Please design the cover for an empty full-height card slot at the back of a server. It goes in and out by hand, without tools or screws, and is pushed out from inside.

The slot is cut in a steel wall 1.0 mm thick. Measure x from the slot's inner end, heights from its centreline. It is 98.5 long and 14.2 high, but only 12.6 high up to x 13.4, widening to full height at x 17.4, and 12.4 high over the last 1.6. Just past the far end, at x 100.5, stands the outer face of an ear at right angles to the wall, with a gap 12.4 high in line with the slot.

Cooling air leaves through here: at least a quarter of the slot must stay open. The cover also shields, so it has to touch the wall at many points and not rattle. Yearly need: 50,000.

A cover that snaps in and earths at many points is a spring, so it is 0.2 mm stainless spring strip 301, made in a progressive die.

Tabs 15.4 high lie on the wall outside and overlap the slot by 0.6 on each edge. Between them twelve hooks, six above and six below, curl in behind the wall with an outer radius of 2.5. At their widest they reach 7.56 from the centreline against the slot's 7.1, so each gives about 0.46 on the way through. They then rest on the wall's inner edge with 0.1 of preload, which stops rattle. None sits where the slot narrows; a plain tab covers that end.

Two rows of fourteen vents, 4.85 x 3.1, open about 419 mm², 30% of the slot.

At the ear the strip turns outward as a grip 11 high that passes through the ear's gap and stands 2.9 off the wall.

The model, in CadQuery:

```python
"""Long blank. The slot's inner end is at x = -8.6, and the ear lies toward -x."""

from math import cos, radians, sin, sqrt
import cadquery as cq

SHEET = 1.0
STRIP = 0.2
BOARD_T = 1.57
FACE = BOARD_T / 2
FULL_SEAT = 108.3
WINDOW_H = 14.2
FULL_END_X = -8.6
FULL_EAR_X = -FACE - FULL_SEAT
HOOK_R, HOOK_W, HOOK_ANGLE, HOOK_PRELOAD = 2.5, 4, 140, 0.1
HOOK_ROOT = WINDOW_H / 2 + HOOK_PRELOAD - sqrt(HOOK_R**2 - (HOOK_R - STRIP - SHEET) ** 2)
NOTCH_Z, TAB_Z, GRIP_H, GRIP_R = 4.6, 7.7, 11, 1.2
BLANK_VENT, BLANK_VENT_ROWS = (4.85, 3.1), 3.8
LONG_TABS, LONG_VENTS, LONG_HOLES = (-87.7, 26.6, 3), (-97.4, 5.35, 14), (-102.5, -19.6)  # rows are first x, pitch, count
X, Y, Z = cq.Vector(1, 0, 0), cq.Vector(0, 1, 0), cq.Vector(0, 0, 1)


def row(first, pitch, count):
    return [first + i * pitch for i in range(count)]


def bend(middle, width, heading, toward, angle, leg, t, r):
    """Sheet whose outer face leaves the line of this width about middle, turns from heading toward one side, and runs on by leg."""

    def on_arc(radius, turn):
        return radius * sin(radians(turn)), r + t - radius * cos(radians(turn))

    profile = (
        cq.Workplane(cq.Plane(origin=middle, xDir=heading, normal=heading.cross(toward)))
        .moveTo(0, 0)
        .threePointArc(on_arc(r + t, angle / 2), on_arc(r + t, angle))
    )
    if leg:
        profile = profile.polarLine(leg, angle).polarLine(t, angle + 90).polarLine(leg, angle + 180)
    else:
        profile = profile.lineTo(*on_arc(r, angle))
    return profile.threePointArc(on_arc(r, angle / 2), (0, t)).close().extrude(width / 2, both=True)


def blank(end, grip, tabs, hooks, vents, holes):
    """Snap-in slot cover on the outside of a window: tabs lie on the wall, curled hooks catch behind it.

    Origin at the window's half height, on the wall; tabs are (x, width, half height), hooks (x, width). The vent bars are flat
    """
    way = 1 if grip > end else -1
    cover = cq.Workplane("XZ").center((end + grip) / 2, 0).rect(abs(grip - end), 2 * NOTCH_Z).extrude(STRIP)
    cover = cover.union(cq.Workplane("XZ").center(grip - way * 1.5, 0).rect(3, GRIP_H).extrude(STRIP))
    for x, width, height in tabs:
        tab = cq.Workplane("XZ").center(x, 0).rect(width, 2 * height).extrude(STRIP).edges("|Y").fillet(1)
        cover = cover.union(tab)
    for x, width in hooks:
        cover = cover.union(cq.Workplane("XZ").center(x, 0).rect(width, 2 * HOOK_ROOT).extrude(STRIP))

    slots = (
        cq.Workplane("XZ")
        .pushPoints([(x, side * BLANK_VENT_ROWS / 2) for x in vents for side in (-1, 1)])
        .rect(*BLANK_VENT)
        .extrude(STRIP)
        .edges("|Y")
        .fillet(0.3)
    )
    cover = cover.cut(slots)
    cover = cover.cut(cq.Workplane("XZ").pushPoints([(x, 0) for x in holes]).circle(1.7).extrude(STRIP))

    for x, width in hooks:
        curl = min(width, HOOK_W)
        for side in (-1, 1):
            cover = cover.union(
                bend((x, -STRIP, side * HOOK_ROOT), curl, Z * side, Y, HOOK_ANGLE, 0, STRIP, HOOK_R - STRIP)
            )
    return cover.union(bend((grip, 0, 0), GRIP_H, X * way, Y * -1, 90, 1.5, STRIP, GRIP_R))


groups = row(*LONG_TABS)

result = blank(
    FULL_END_X,
    FULL_EAR_X + 0.2,
    tabs=[(x + side * 5.5, 5.2, TAB_Z) for x in groups for side in (-1, 1)] + [(FULL_END_X - 7.5, 15.4, WINDOW_H / 2)],
    hooks=[(x, 1.8) for x in groups] + [(x - LONG_TABS[1] / 2, 6.2) for x in groups],
    vents=row(*LONG_VENTS),
    holes=LONG_HOLES,
)
```
